One removable wall a year closes the stern of a pool boat's dry hull and carries its machinery. Positions are from the hull's axis, port and up positive, in mm.

- Sealing ring: 330 across, with an O-ring at 150.5 radius and twelve M4 threads at 158 radius, from 15° in 30° steps.
- Two drives at (±23, -20): a 24 mm nose and four M4 on a 35 circle, at 45°.
- M4 points: strut blocks (±139, ±19), control box (±84, 43 and 93), battery tray (±67, -53 and -105).
- M12 vent at (-38, 128); M20 bung sockets at (0, ±131), each with a flat 8.5 to port of its centre.

Each crank pulls up to 350 N, 28 mm behind the wall. A dip adds 4 kPa.

The wall has to be a seal face, a machine base and a pressure cover in one. A flat disc does all three, laser-cut from 2.28 mm aluminium 5052 with its protective film on, because the sheet's own surfaces are the seats of the seals.

At 4 kPa a plain disc held at the O-ring sees 1.25 × 0.004 × 150.5²/2.28² = 22 MPa. The alloy yields near 190 MPa. Each crank adds 350 × 28 = 9800 N mm of bending at its drive, which is to be tested.

At 329 mm across it stays just inside the ring's edge. The twelve rim holes lie outside the O-ring and can be an easy 4.5 mm. The M4 holes inside it could leak, so each gets a bonded seal, and they are only 4.3 mm to keep metal under the seal's lip. The bung holes are D-shaped, so the sockets can't turn while their nuts are tightened. The drive noses get 24.2 mm holes.

The part in build123d (millimetres):

```python
"""Bulkhead. It carries the whole chassis, and is screwed to the stern ring on an O-ring. Every screw through it inside the O-ring has a bonded seal."""

from math import cos, radians, sin
from build123d import *

SIDES = (-1, 1)
UP = (Align.CENTER, Align.CENTER, Align.MIN)
DOME_T = 0.76
BULKHEAD_T = 2.28
CLEAR = {3: 3.4, 4: 4.5, 5: 5.5, 8: 8.4, 10: 10.2, 12: 12.2, 16: 16.4}
SEALED_HOLE = 4.3
LAP_R = 166
DOME_R = LAP_R + DOME_T
AXIS_Z = DOME_R
COVER_R = 164.5
COVER_SCREW_R, COVER_SCREWS, COVER_SCREW_START = 158, 12, 15
VENT_AT = (-38, 128)
VENT_THREAD = 12
BUNG_SPOTS = [(0, s * 131) for s in SIDES]  # the drain, and a second bung at the top that airs the hull while it is charged
BUNG_THREAD = 20
BUNG_FLAT = 8.5
BUNG_PLAY = 0.15
CLAMP_W = 18
CLAMP_PITCH = 38
BLOCK_WEB = 11
TOE_W = 8
DRIVE_Y, DRIVE_DROP = 23, 20
MOTOR_PCD = 35
NOSE_HOLE = 24.2
SWIVEL_Z = 22
CRANK_SWING = 100
END_Y = DRIVE_Y + SWIVEL_Z + CRANK_SWING
BLOCK_Y = END_Y - BLOCK_WEB  # its inboard face
AFT_CLAMP_Y = BLOCK_Y + CLAMP_W / 2
TRAY_Z = -119
GUSSET_BOTTOM = TRAY_Z + 6
GUSSET_TOP = -45
GUSSET_EAR_Y = 76
TRAY_SCREWS = [(s * (GUSSET_EAR_Y - 9), z) for s in SIDES for z in (GUSSET_BOTTOM + 8, GUSSET_TOP - 8)]
BOX_Z = AXIS_Z + 68
BOX_EARS = [(sx * 84, sy * 25) for sx in SIDES for sy in SIDES]


def polar(r, angle):
    return r * cos(radians(angle)), r * sin(radians(angle))


COVER_SPOTS = [polar(COVER_SCREW_R, COVER_SCREW_START + 360 * k / COVER_SCREWS) for k in range(COVER_SCREWS)]
MOTOR_SPOTS = [polar(MOTOR_PCD / 2, 45 + 90 * k) for k in range(4)]
NOSE_SPOTS = [(s * DRIVE_Y, -DRIVE_DROP) for s in SIDES]
DRIVE_SPOTS = [(x + dx, y + dy) for x, y in NOSE_SPOTS for dx, dy in MOTOR_SPOTS]
FOOT_SPOTS = [(s * (AFT_CLAMP_Y - TOE_W / 2), t * CLAMP_PITCH / 2) for s in SIDES for t in SIDES]
BOX_SPOTS = [(x, y + BOX_Z - AXIS_Z) for x, y in BOX_EARS]


def bung_section(play):
    with BuildSketch(mode=Mode.PRIVATE) as section:
        Circle(BUNG_THREAD / 2 + play)
        with Locations((BUNG_FLAT + play, 0)):
            Rectangle(BUNG_THREAD, BUNG_THREAD, align=(Align.MIN, Align.CENTER), mode=Mode.SUBTRACT)
    return section.sketch


with BuildPart() as bulkhead:
    Cylinder(COVER_R, BULKHEAD_T, align=UP)
    for spots, d in ((COVER_SPOTS, CLEAR[4]), (DRIVE_SPOTS + FOOT_SPOTS + BOX_SPOTS + TRAY_SCREWS, SEALED_HOLE),
                     (NOSE_SPOTS, NOSE_HOLE), ([VENT_AT], CLEAR[VENT_THREAD])):
        with Locations(*spots):
            Hole(d / 2)
    with BuildSketch(), Locations(*BUNG_SPOTS):
        add(bung_section(BUNG_PLAY))
    extrude(amount=BULKHEAD_T, mode=Mode.SUBTRACT)

result = bulkhead.part
```
